This half shell faces the pelvis on a toy robot's left thigh. Datum: h from the thigh's seam toward the pelvis; (y back, z up).

- Outer half: seam runs y -20.2 to 9.4 at z 96.5 and -14 to 21.7 at z 142, then rounds in to 1 to 11.2 at z 153.5. Its 5 mm screw bosses enter 1 mm at (4.5, 130) and (-4, 93); 2.3 x 8 screws come from this side.
- Pelvis face: h 13. From it come a 4 mm hip shaft at (4, 142) with a 1.5 mm O-ring, a 4 mm pin at (15.4, 142.5), and a 6 mm ball, 5 deep in y, at (-6, 142), h 11.1.
- Swing: 15° each way, stopped by the pin.
- Motor plug, 5.8 x 4: passes near (-4, 132).
- Knee (-4, 93): shin cheek, radius 14.2, bore 7.9, outer face h 10.
- Steel pin, 2 mm, at (4.2, 99.5), to h 11.8; a link hub on it reaches h 7.4, pushes with up to 65 N and pulls with less.
- Link and lug behind the knee: to h 4.4.
- 200,000 yearly.

Most of this piece is openings on the pelvis side, so it is an ABS moulding that draws along h, with every bore and slot in that direction.

Above the knee the face is scooped back to h 12.2, clear of the pelvis. Only a boss round the hip shaft rises to 12.8, which leaves 0.2 mm of play. A pocket in it, 6.5 mm wide and 1.9 mm deep, squeezes the O-ring.

The pin runs in an arc slot 4.3 mm wide, whose ends are the swing's stops. The ball has a slot 6.2 mm high, so it lifts the thigh with 0.1 mm of play either side. It is 7.2 mm long, and a rim deepens it to 3.3 mm. A 45° lead-in helps the ball find it. A 9 mm hole passes the plug.

At the knee a tapered post, about 7.6 mm where it meets the shin's cheek, is both journal and screw boss. The steel pin sits in a blind hole 4.4 mm deep, closed all round because the link pushes and pulls. About 3.8 mm of the pin bears: 65 N / (2 x 3.8) = 9 MPa at most.

The model, in CadQuery:

```python
"""Left thigh inner."""

import math
import cadquery as cq

WALL = 1.8
DRAFT, FINE_DRAFT, CORE_DRAFT, SKIN_DRAFT = 1.0, 0.7, 0.55, 2.0  # on walls, on bosses and ribs, in bores, at the seams of the skin
CLEAR_D = 2.6
BOSS_D = 5.0
WELL_D = 4.8
WELL_BOSS_D = 7.4
SEAT, SPIGOT = 2.6, 1.0  # from a joint's face to the screw's head, and how far a boss enters its mate
PIN_D = 2
RING_GAP = 1.25
RING_ROOM = 1.9
LEAD_IN = 0.3
LEG_X = 30.5
HIP = (4, 142)
KNEE = (-4, 93)
THIGH_LINK = (15.4, 142.5), (13.5, 97)  # from the pelvis to the lug behind the knee: it sets the shin's angle
SHIN_LINK = (4.2, 99.5), (3.4, 29.3)  # from the thigh to the foot: it keeps the sole level
ROCKER_Y = -6
HIP_SWING = 15
PELVIS_X = 17.5
HIP_SHAFT_D, HIP_FACE, HIP_FLOAT = 4, 11.6, 0.2  # the shaft, the thigh's face under its washer, and the play at either face
LINK_PIN_D = 4
ROCKER_BALL_D = 6
THIGH = [
    (96.5, -20.8, 10, 17.2, 5.5, 3),
    (108, -18.6, 12.6, 17.3, 4.3, 3),
    (120, -16.8, 17.5, 17.6, 3.7, 3.3),
    (132, -15, 20.7, 17, 3.4, 3.9),
    (142, -14, 21.7, 15.6, 3.4, 4.2),
    (153.5, -13, 21.7, 14, 3.4, 4.2),
]
THIGH_ENDS = (1.2, 0.6, 0.6, 0.6), (12, 14, 10.5, 8)
SCOOP, THIGH_FLAT = [(-30, 125.4), (24, 125.4), (24, 175), (-30, 175)], 12.2  # the inner face is scooped round the pelvis
THIGH_SCREW, THIGH_WIRE_HOLE, WIRE_HOLE_D = (4.5, 130), (-4, 132), 9  # the motor's plug goes through this hole
KNEE_R = 9
KNEE_X = 18
KNEE_TONGUE = 10
KNEE_TONGUE_R = 14.2
LINK_T = 3.8
LUG_X = 4.4
SHIN_LINK_X = -4.8
SHIN_LINK_T = 5.2
KNEE_PIN_L = 22
KNEE_PIN_OFF = 0.8  # the knee pin's middle lies so far toward the thigh's inner half, which is the deeper
END_PLAY = 0.15


def spot(at, height):
    """The half parts on x = 0: a point is (y, z) and a height runs toward -x."""
    return cq.Vector(-height, at[0], at[1])


def slope(degrees):
    return math.tan(math.radians(degrees))


def drafted(d, depth):
    """The radius of a bore at a depth from its mouth."""
    return d / 2 - abs(depth) * slope(CORE_DRAFT)


def polar(centre, radius, degrees):
    return centre[0] + radius * math.cos(math.radians(degrees)), centre[1] + radius * math.sin(math.radians(degrees))


def bearing(a, b):
    return math.degrees(math.atan2(b[1] - a[1], b[0] - a[0]))


def rect(u0, u1, v0, v1):
    return [(u0, v0), (u1, v0), (u1, v1), (u0, v1)]


def outline(points, height, grow=0.0, radius=0.0):
    """A closed wire through points, grown all round, its corners rounded as far as the sides allow."""
    flat = [cq.Vector(*p) for p in points]
    turn = math.copysign(1, sum(a.cross(b).z for a, b in zip(flat, flat[1:] + flat[:1])))
    corners = []
    for a, p, b in zip(flat[-1:] + flat[:-1], flat, flat[1:] + flat[:1]):
        u, v = (p - a).normalized(), (b - p).normalized()
        half, way = u.getAngle(v) / 2, math.copysign(1, u.cross(v).z)
        tip = p + cq.Vector(u.y + v.y, -u.x - v.x).normalized() * (turn * grow / math.cos(half))
        r = min(radius, 0.47 * min((p - a).Length, (b - p).Length) / math.tan(half))
        r = max(r + grow * turn * way, 0.2) if radius else 0
        crown = tip + (v - u).normalized() * (r / math.cos(half) - r)
        corners.append((tip - u * (r * math.tan(half)), crown, tip + v * (r * math.tan(half))))
    first = corners[-1][2]
    path = cq.Workplane("YZ", origin=(-height, 0, 0)).moveTo(first.x, first.y)
    for start, crown, end in corners:
        path = path.lineTo(start.x, start.y)
        if radius:
            path = path.threePointArc((crown.x, crown.y), (end.x, end.y))
    return path.close().val()


def block(points, start, end, grow=0.0, radius=0.0, draft=DRAFT):
    """An outline drawn from one height to another, narrowing on its way by the draft (widening, if that is negative)."""
    base = outline(points, start, grow, radius)
    if not draft:
        return cq.Workplane(obj=cq.Solid.extrudeLinear(base, [], cq.Vector(start - end, 0, 0)))
    top = outline(points, end, grow - abs(end - start) * slope(draft), radius)
    return cq.Workplane(obj=cq.Solid.makeLoft([base, top], True))


def turning(at, profile):
    """A profile of (radius, height), revolved about the height's axis through a point."""
    plane = cq.Plane(origin=(0, at[0], at[1]), xDir=(0, 0.6, 0.8), normal=(0, -0.8, 0.6))
    return cq.Workplane(plane).polyline(profile).close().revolve(360, (0, 0), (0, 1))


def post(at, d, start, end, draft=DRAFT):
    """A round post of diameter d at its start, narrowing toward its end by the draft."""
    return turning(at, [(0, start), (d / 2, start), (d / 2 - abs(end - start) * slope(draft), end), (0, end)])


def bisect(values, value):
    """How many of the rising values are no greater than a value."""
    return sum(v <= value for v in values)


def running(steps):
    """The sums of the steps so far, from 0."""
    sums = [0]
    for step in steps:
        sums.append(sums[-1] + step)
    return sums


def blend(rows, place):
    """The row at any place, on curves that pass through the given rows and never overshoot them."""
    rates = [[(v - u) / (b[0] - a[0]) for u, v in zip(a, b)] for a, b in zip(rows, rows[1:])]
    slopes = [rates[0], *([2 * p * q / (p + q) if p * q > 0 else 0 for p, q in zip(a, b)] for a, b in zip(rates, rates[1:])), rates[-1]]
    k = min(max(bisect([r[0] for r in rows], place) - 1, 0), len(rows) - 2)
    h = rows[k + 1][0] - rows[k][0]
    t = min(max((place - rows[k][0]) / h, 0), 1)
    return [(1 + 2 * t) * (1 - t) ** 2 * a + t * (1 - t) ** 2 * h * p + t * t * (3 - 2 * t) * b + t * t * (t - 1) * h * q for a, b, p, q in zip(rows[k], rows[k + 1], slopes[k], slopes[k + 1])]


def stations(rows, ends, inset):
    """Rows for a loft: set in by inset, rounded at the ends, and closer together where the outline turns."""
    first, last = rows[0][0] + inset, rows[-1][0] - inset
    fine = []
    for k in range(241):
        place = first + (last - first) * (1 - math.cos(math.pi * k / 240)) / 2
        row, before, after = (blend(rows, place + d) for d in (0, -1, 1))
        shrink = [inset * math.hypot(1, (after[i] - before[i]) / (after[0] - before[0] or 1)) for i in (1, 2, 3)]
        for end, gone in zip(ends, (place - first, last - place)):
            length = max(end[0] - inset, 0.6)
            if gone < length:
                fall = 1 - math.sqrt(1 - (0.99 * (1 - gone / length)) ** 2)
                shrink = [s + max(e - inset, 0.15) * fall / 0.86 for s, e in zip(shrink, end[1:])]
        fine.append((place, row[1] + shrink[0], row[2] - shrink[1], row[3] - shrink[2], *row[4:]))
    steps = [max(math.hypot(b[0] - a[0], b[i] - a[i]) for i in (1, 2, 3)) for a, b in zip(fine, fine[1:])]
    angles = [[math.atan2(b[i] - a[i], b[0] - a[0]) for i in (1, 2, 3)] for a, b in zip(fine, fine[1:])]
    turns = [0, *(max(abs(q - p) for p, q in zip(a, b)) for a, b in zip(angles, angles[1:]))]
    places = running(steps)
    gaps = [min(6, 0.3 * s / max(t, 1e-9)) for s, t in zip(steps, turns)]
    gaps = [min(max(g, 0.4) + 0.35 * abs(p - q) for g, q in zip(gaps, places)) for p in places[:-1]]
    run = running(s / g for s, g in zip(steps, gaps))
    count, out = max(round(1.6 * run[-1]), 36), []
    for k in range(count + 1):
        here = run[-1] * k / count
        i = min(bisect(run, here), 240)
        out.append([p + (q - p) * (here - run[i - 1]) / (run[i] - run[i - 1]) for p, q in zip(fine[i - 1], fine[i])])
    return out


def skin(rows, ends, inset=0.0):
    """Half of a sculpted body, lofted through rows along z. It leans in from the parting all round, for draft."""
    rows, lean, past, wires = stations(rows, ends, inset), slope(SKIN_DRAFT), 0.3, []
    middle, reach = (rows[0][0] + rows[-1][0]) / 2, (rows[-1][0] - rows[0][0]) / 2
    for place, low, high, height, *fullness in rows:
        def point(across, up):
            return spot((across, place - lean * up * 0.6 * (place - middle) / reach), up)

        crest, edges = (low + high) / 2, []
        for edge, n in zip((low, high), fullness):
            f = (8 * 2 ** (-1 / n) - 4) / 3
            side = edge + math.copysign(min(lean * height, 0.3 * abs(crest - edge)), crest - edge)
            edges.append(cq.Edge.makeBezier([point(edge, -past), point(edge + (side - edge) * f, height * f), point(crest + (side - crest) * f, height), point(crest, height)]))
        edges.append(cq.Edge.makeLine(point(low, -past), point(high, -past)))
        wires.append(cq.Wire.assembleEdges(edges))
    beyond = cq.Workplane("YZ").rect(200, 600).extrude(5)
    return cq.Workplane(obj=cq.Solid.makeLoft(wires)).cut(beyond)


def well_boss(at):
    return post(at, WELL_BOSS_D, -0.1, 32, -FINE_DRAFT)


def well(at):
    """What is cut from a well boss: the socket for its mate, the screw's hole and the well for the head."""
    socket, head = BOSS_D / 2 + 0.1, WELL_D / 2
    return turning(at, [(0, -0.2), (socket + 0.3, -0.2), (socket, 0.3), (socket - 0.02, SPIGOT), (CLEAR_D / 2, SPIGOT), (CLEAR_D / 2, SEAT), (head, SEAT), (head + 30 * slope(FINE_DRAFT), 32), (0, 32)])


def ring_pocket(at, shaft_d, face):
    """The room for an O-ring round a shaft, sunk in a face, with a lead-in."""
    r = shaft_d / 2 + RING_GAP
    return turning(at, [(0, face - RING_ROOM), (r, face - RING_ROOM), (r, face - 0.25), (r + 0.25, face), (r + 0.25, face + 0.5), (0, face + 0.5)])


def centred(width, height, at=(0, 0)):
    return rect(at[0] - width / 2, at[0] + width / 2, at[1] - height / 2, at[1] + height / 2)


SHIN_LINK_FACE = SHIN_LINK_T / 2 - SHIN_LINK_X
KNEE_PIN_FACE = SHIN_LINK_FACE + 0.15  # the thigh's bosses, on either side of the shin link's hub
BALL_SLOT = centred(ROCKER_BALL_D + 1.2, ROCKER_BALL_D + 0.2, (ROCKER_Y - 0.15, HIP[1]))
BALL_RIM = THIGH_FLAT - WALL - 1.5  # the slot's rim inside the thigh


def thigh_body(w=0.0):
    return (
        skin(THIGH, THIGH_ENDS, w)
        .cut(block(SCOOP, THIGH_FLAT - w, 19, w / 3, 16, -55))
        .union(post(KNEE, 2 * (KNEE_R - w), 0, KNEE_X - w))
    )


def thigh_notches():
    """Room for the shin's tongue, which steps round the knee pin's boss, for the shin link's hub, and for the lug and the link behind the knee."""
    y, z = KNEE
    front, back = y - KNEE_TONGUE_R - 0.45, y + KNEE_R + 2
    return [
        block([(front, z - 12), (back, z - 12), (back, z + 4), (y + 6.6, z + 4), (y + 5.2, z + 6.5), (front, z + 6.5)], -0.1, KNEE_TONGUE + 0.25),
        block(rect(y + 4, back + 0.5, z, z + 9), -0.1, KNEE_PIN_FACE),
        block([(y + KNEE_R, z), (25, z), (25, 128), (10, 128), (y + KNEE_R, 120)], -0.1, LINK_T / 2 + 1),
        block(rect(y + KNEE_R, 25, z, THIGH_LINK[1][1] + 6.5), -0.1, LUG_X + 0.5),
    ]


def knee_pin_seat():
    """A blind hole, closed all round, as the shin's link both pushes and pulls on the pin."""
    d, face, floor = PIN_D + 0.1, KNEE_PIN_FACE, KNEE_PIN_L / 2 + KNEE_PIN_OFF + END_PLAY
    return turning(SHIN_LINK[0], [(0, face), (d / 2 + LEAD_IN, face), (d / 2, face + LEAD_IN), (drafted(d, floor - face), floor), (0, floor)])


def thigh_half(inside):
    """A half shell: the outer body less its room, in which bosses and ribs stand."""
    inside = [*inside, post(HIP, HIP_SHAFT_D + 3.4, -0.1, 16, -FINE_DRAFT), post(SHIN_LINK[0], BOSS_D, KNEE_PIN_FACE, 32, -FINE_DRAFT)]
    outer, room = thigh_body(), thigh_body(WALL)
    for notch in thigh_notches():
        outer = outer.cut(notch)
    for boss in inside:
        room = room.cut(boss)
    return outer.cut(room).cut(knee_pin_seat())


HIP_THRUST = LEG_X - PELVIS_X - HIP_FLOAT  # the thigh's face toward the pelvis


def hip_bore():
    return post(HIP, HIP_SHAFT_D + 0.4, -0.2, HIP_FACE + 0.1, CORE_DRAFT)


def hip_slots():
    """In the inner face: the arc for the link's pin, whose ends stop the swing, the slot for the rocker's ball with its lead-in, and the wires' hole."""
    pin, start, half = THIGH_LINK[0], THIGH_FLAT - WALL - 0.5, LINK_PIN_D / 2 + 0.15
    radius, mid = math.dist(HIP, pin), bearing(HIP, pin)
    reach, tip = (HIP_SWING + math.degrees(d / radius) for d in (-0.15, LINK_PIN_D / 2))
    arc = (
        cq.Workplane("YZ", origin=(-start, 0, 0))
        .moveTo(*polar(HIP, radius + half, mid - reach))
        .threePointArc(polar(HIP, radius + half, mid), polar(HIP, radius + half, mid + reach))
        .threePointArc(polar(HIP, radius, mid + tip), polar(HIP, radius - half, mid + reach))
        .threePointArc(polar(HIP, radius - half, mid), polar(HIP, radius - half, mid - reach))
        .threePointArc(polar(HIP, radius, mid - tip), polar(HIP, radius + half, mid - reach))
        .close()
        .extrude(-8)
    )
    ball = [block(BALL_SLOT, BALL_RIM - 0.5, 18, radius=1.4, draft=0), block(BALL_SLOT, THIGH_FLAT - 0.5, THIGH_FLAT + 0.2, radius=1.4, draft=-45)]
    return [arc, *ball, post(THIGH_WIRE_HOLE, WIRE_HOLE_D, start, 18, -DRAFT)]


def make_left_thigh_inner():
    top = KNEE_X
    inner = (
        thigh_half([well_boss(THIGH_SCREW), block(BALL_SLOT, BALL_RIM, 16, 1.2, 1.4, -FINE_DRAFT)])
        .union(post(KNEE, WELL_BOSS_D, 0, top - 1, -FINE_DRAFT))
        .union(post(HIP, HIP_SHAFT_D + 5.2, THIGH_FLAT - 0.5, HIP_THRUST, 5))
    )
    for tool in (ring_pocket(HIP, HIP_SHAFT_D, HIP_THRUST), hip_bore(), *hip_slots(), well(THIGH_SCREW), well(KNEE)):
        inner = inner.cut(tool)
    return inner.cut(turning(KNEE, [(4, top + 0.1), (4.4, top - 0.5), (6.2, top - 0.5), (6.8, top + 0.1)]))


result = make_left_thigh_inner()
```
